Two of these carry the seat of a robot arm in a welded steel frame; the yearly need is twenty.

Each lies lengthwise on two upright 25 mm square steel posts. With the rear post's centre as zero, the front post's centre is at 196 mm. The arm's seat plate rests on top and is held down by M8 screws at 48 and 192 mm, on the line of the posts. They come from above and reach up to 11 mm below the plate. Nobody can get at the underside once the frame is built. The posts can be cut to suit your height.

When the arm stretches out at peak torque, the load at one screw can reach 1,180 N down, with the arm's weight, or 1,030 N up. The seat must be flat enough for a machined plate, after the frame has been joined.

With no access from below, the screws need threads in the piece itself. A tube wall is too thin for M8, so I take solid square bar, 25 mm wide like the posts, in S235 because it is welded to them.

The thread sets the least height. Fourteen millimetres of full thread take the 11 mm of screw with room to spare; three pitches of run-out and the drill's point bring the hole to 19.8. With stock for milling, that makes it 25 mm bar, 24 mm high under the plate. It is 221 mm long and covers both posts fully.

The screw at 192 stands almost over the front post. The one at 48 bends the bar: 1,180 x 48 x 148 / 196 gives 43 N m. With the hole taken off the width, that is 26 MPa.

The bar is sawn, welded in, and only then milled, drilled and tapped, so welding can't pull the holes out of place.

It does pull the seat out of flat, and a 20 mm high bar would have nothing to spare for milling: only 0.2 mm would be left under the drill's point. So after welding and before drilling, both 25 mm bars are milled to one level where the plate lies, in one setting. That takes off about 1 mm and leaves about 4 mm under the drill's point. The posts are cut to end 24 mm below the plate.

The rear 30 mm of each bar stays as sawn, 1 mm higher than the seat. The top of the frame hangs over part of it, where a cutter can't reach, and the plate begins 5.5 mm further forward.

CAD program (FreeCAD, mm):

```python
"""Arm bearer.

y runs forward from the middle of the bar, so the rear post's centre is at y = -98; z = 0 is the milled seat, where the plate rests.
"""

import FreeCAD as App
import Part
from FreeCAD import Vector

BODY_L = 700
SKIRT_T = 1.5
SEAM_Y = 140
INNER_Y = BODY_L / 2 - SKIRT_T
TUBE = 25
END_Y = INNER_Y - TUBE / 2
BEARER_H = 24  # under the plate, milled from 25 mm square bar
SAWN_END = 30  # at the rear, which the cutter leaves
ARM_Y = 260
PLATE_SCREW_Y = 72
PITCH = {2.5: 0.45, 3: 0.5, 4: 0.7, 5: 0.8, 6: 1, 8: 1.25, 10: 1.5}


def tap(place, m, depth):
    """A coarse thread, blind, so drilled three pitches deeper."""
    core, floor = round(m - PITCH[m], 1), depth + 3 * PITCH[m]
    profile = [(0, 0), (m, 0), (m, depth), (core, depth), (core, floor), (0, floor + 0.3 * core), (0, 0)]
    wire = Part.makePolygon([Vector(d / 2, 0, -z) for d, z in profile])
    hole = Part.Face(wire).revolve(Vector(0, 0, 0), Vector(0, 0, 1), 360)
    return hole.translated(place)


def make_bearer():
    length = END_Y - SEAM_Y + TUBE
    bearer = Part.makeBox(TUBE, length, TUBE, Vector(-TUBE / 2, -length / 2, -BEARER_H))
    # milled after welding, both bars in one setting
    bearer = bearer.cut(Part.makeBox(2 * TUBE, length, TUBE, Vector(-TUBE, SAWN_END - length / 2, 0)))
    for s in (-1, 1):
        y = ARM_Y - (END_Y + SEAM_Y) / 2 + s * PLATE_SCREW_Y
        bearer = bearer.cut(tap(Vector(0, y, 0), 8, 14))
    return bearer


result = make_bearer()
Part.show(result)
```
